A bought clamp holds a 6.35 mm pressure tube to a steel bracket. Next to it the tube runs on over an 8 mm plastic sheet lying on the same bracket, and must pass 1 to 2 mm above that sheet. So the clamp has to be raised.

The clamp's foot is 28 × 24 mm, with two M5 screws 18 mm apart along the longer side. It does not lie flat: it stands on the tube, which runs between the screws, and on a heel 1.5 mm wide along one of its 24 mm edges. The screws go on into threads in the bracket. The plastic has a notch 30 mm wide there, open at one end and closed 13 mm from the clamp's centre.

Both screws are tightened to about 6 kN, and the grip must not fade over the years while the tube tugs at it. The place gets wet. Three per robot, one of them on a bare iron face with the same threads; 450 a year.

The pad is squeezed for its whole life, so it must not creep. Plastic like the sheet beside it would slowly let the screws go slack. Steel under 12 kN on 621 mm² sees only 19 MPa on average where it lies on the bracket. On top the tube carries nearly all of the 12 kN along a 24 mm line, 500 N/mm. There S235 yields until it bears about three times its yield point, 700 MPa, on a strip 0.7 mm wide. So the tube beds in by about 0.02 mm while the screws are tightened, and the steel does not creep on from there.

I take S235 plate of 9.53 mm, a stock thickness. It lifts the tube's underside 1.5 mm above the 8 mm sheet, in the middle of the range asked for, without any machining of the faces.

The outline copies the clamp's foot, 28 × 24 mm, so the clamp's heel finds steel whichever way round it is fitted, and 1 mm stays free to the notch on each side. Corners have a 2 mm radius. Two plain 5.5 mm holes let the M5 screws through to the bracket's threads. The blank is laser-cut, drilled and zinc-plated against the wet.

The model, in OpenSCAD:

```openscad
// Clamp pad.

$fn = 96;

CLAMP_PAD = 9.53;  // steel under a tube clamp, through a notch of the plastic sheet
TUBE_CLAMP = [28, 24, 12, 18];
CLEAR = 5.5;
corner = 2;
eps = 0.5;

module outline(width, height, radius) {
    offset(r = radius)
        square([width - 2 * radius, height - 2 * radius], center = true);
}

module pair(spacing) {
    for (x = [-spacing / 2, spacing / 2])
        translate([x, 0])
            children();
}

linear_extrude(CLAMP_PAD)
    difference() {
        outline(TUBE_CLAMP[0], TUBE_CLAMP[1], corner);

        // clamp screws
        pair(TUBE_CLAMP[3])
            circle(d = CLEAR);
    }
```
